When a robot's large joint stops in an emergency, a spinning star strikes a pin in a bronze guide. The part wanted here sits between guide and housing and softens the blow. Heights are from the brake deck; x is measured from the guide's axis, with the motor shaft toward −x.

- Guide: 11.04 mm outside, from −8 to 8 mm.
- Housing seat: 15 mm bore from −8 mm. Above the deck it continues to 6 mm, only where x is above −0.8 mm.
- The star turns at deck height plus 3 to 5 mm, on the −x side. Nothing of this part may stand there.
- Energy: up to 0.35 J a stop, from either direction of rotation.
- The guide must be centred without play and spring back after each blow.
- Some grease and motor warmth.

Yearly need: 12,000.

The gap between guide and seat is 2 mm all round, and all of it is used as spring. Polyurethane of 80 Shore A is firm enough to keep the pin upright in normal use, yet gives under a blow. About 1.0 cm³ of it shares at most 0.35 J. How far the guide moves is to be tested.

The sleeve is moulded 10.8 mm inside and 15.2 mm outside. It is squeezed on both faces, so it centres the guide without play. Adhesive on both faces keeps it in place.

It is 14 mm long, from −8 to 6 mm, and so also backs the guide at the level where the star strikes. Above the deck the shaft side is cut away at x = −0.8 mm, flush with the housing, which clears the star. That step also sets the angle at assembly. Lead-ins of 0.5 mm, outside at the foot and inside at the top, help the squeezed fits to start. Moulding gives step and sleeve in one shot.

The part in FreeCAD (millimetres):

```python
"""Guide buffer. Polyurethane, 80 Shore A, drawn slack. It lines the guide's seat in a large joint, and takes up the star's own spin when the pin rises at speed."""

import math
import FreeCAD as App
import Part
from FreeCAD import Vector


class LARGE:
    star_r = 31.2  # brake star
    buffer_t = 2  # the buffer between the pin's guide and the block behind it


LEAD_IN = 0.5
PIN_D = 8
PIN_CATCH = 2.2
GUIDE_D = 11
GUIDE_SUNK = 8
STAR_GAP = 0.5
BACKING_H = 6
BUFFER_SQUEEZE = 0.1  # on the radius, inside and outside, so that the buffer centres the guide
LARGE.pin_r = LARGE.star_r + PIN_D / 2 - PIN_CATCH
LARGE.backing_r, LARGE.guide_seat_d = LARGE.star_r + 2 * STAR_GAP, GUIDE_D + 2 * LARGE.buffer_t


def corners(profile):
    """The points of an outline; a third number on a point is the size of its chamfer."""
    points = []
    for before, point, after in zip(profile[-1:] + profile[:-1], profile, profile[1:] + profile[:1]):
        if len(point) == 2:
            points.append(point)
        else:
            for other in (before, after):
                share = point[2] / math.dist(point[:2], other[:2])
                points.append((point[0] + (other[0] - point[0]) * share, point[1] + (other[1] - point[1]) * share))
    return points


def half_section(profile):
    """A face to revolve about Z, from (radius, z) points."""
    points = [Vector(r, 0, z) for r, z in corners(profile)]
    return Part.Face(Part.makePolygon(points + points[:1]))


def guide_buffer_profile():
    inner, outer = GUIDE_D / 2 - BUFFER_SQUEEZE, LARGE.guide_seat_d / 2 + BUFFER_SQUEEZE
    return [(inner, -GUIDE_SUNK), (outer, -GUIDE_SUNK, LEAD_IN), (outer, BACKING_H), (inner, BACKING_H, LEAD_IN)]


piece = half_section(guide_buffer_profile()).revolve(Vector(0, 0, 0), Vector(0, 0, 1), 360)
step_x = LARGE.backing_r - LARGE.pin_r - GUIDE_D  # flush with deck and backing; the press tool clocks it by this step
piece = piece.cut(Part.makeBox(GUIDE_D, 2 * GUIDE_D, BACKING_H, Vector(step_x, -GUIDE_D, 0)))

result = piece
Part.show(result)
```
